A robot's battery tray must hang by itself under the belly while a technician puts in or takes out its screws. Four of these hold it, 400 a year.

Datum: the belly pan's flat underside, z down.

- Pan: 3 mm aluminium with an M6 clinch nut in an 8.7 mm hole; nothing of the nut stands out below. An M6 screw comes up from beneath.
- Tray: 3 mm thick. It goes up over the part through a 20 mm round hole, then slides 14 mm along a slot 12.6 mm wide. It must slide without sticking.
- Tray and battery weigh about 12 kg, and two of the four may carry it all: 59 N each.
- Road water and salt; ground clearance is short, so it should hang down little.

A headed bush does this, and it is a plain turned part. Stainless 303, now specified for it, cuts freely, but its sulphur lets road salt pit it. The material must change to stainless 316L before the part is made: that cuts more slowly but stands the salt far better, and no size changes.

- Shoulder: 12 mm across, for a slot of 12.6. It is wider than the 8.7 mm hole, so the screw draws it onto the pan itself and not onto the clinch nut.
- Shoulder length: 4 mm, which leaves the 3 mm tray 1 mm of play to slide.
- Head: 18 mm across, so it passes the 20 mm hole and then overlaps the slot by 2.7 mm on each side. It is 2 mm thick, which is ample for 59 N.
- Bore: 6.6 mm, clear for the M6 screw.

The whole part hangs only 6 mm below the pan, plus the screw's head. Its seat and the underside of its head are cut in one chucking, which keeps the gap for the tray even.

CAD program (build123d, mm):

```python
"""Tray stud. Its screw draws the shoulder onto the pan, outside the clinch nut's hole; that leaves the tray 1 of play under the head.

z = 0 is the pan's underside, as in the brief, but z points up here: the part hangs from 0 to -6."""

from build123d import *

CLEAR = {3: 3.4, 4: 4.5, 5: 5.5, 6: 6.6, 8: 9, 10: 11}
STUD_SHOULDER = (12, 4)
STUD_HEAD = (18, 2)
STUD_LENGTH = STUD_SHOULDER[1] + STUD_HEAD[1]
TRAY_STUD = [(CLEAR[6], 0, 0.3), (STUD_SHOULDER[0], 0, 0.2), (STUD_SHOULDER[0], -STUD_SHOULDER[1]), (STUD_HEAD[0], -STUD_SHOULDER[1], 0.6),
             (STUD_HEAD[0], -STUD_LENGTH, 0.3), (CLEAR[6], -STUD_LENGTH, 0.3)]


def corners(profile):
    """The corners (radius, z) of a turned profile, with its chamfers cut."""
    spots, out = [Vector(p[0] / 2, p[1]) for p in profile], []
    for k, (p, at) in enumerate(zip(profile, spots)):
        near = (spots[k - 1], spots[(k + 1) % len(spots)])
        out += [at + (other - at).normalized() * p[2] for other in near] if len(p) > 2 else [at]
    return [(p.X, p.Y) for p in out]


profile = TRAY_STUD

with BuildPart() as part:
    with BuildSketch(Plane.XZ):
        Polygon(*corners(profile), align=None)
    revolve(axis=Axis.Z)

result = part.part
```
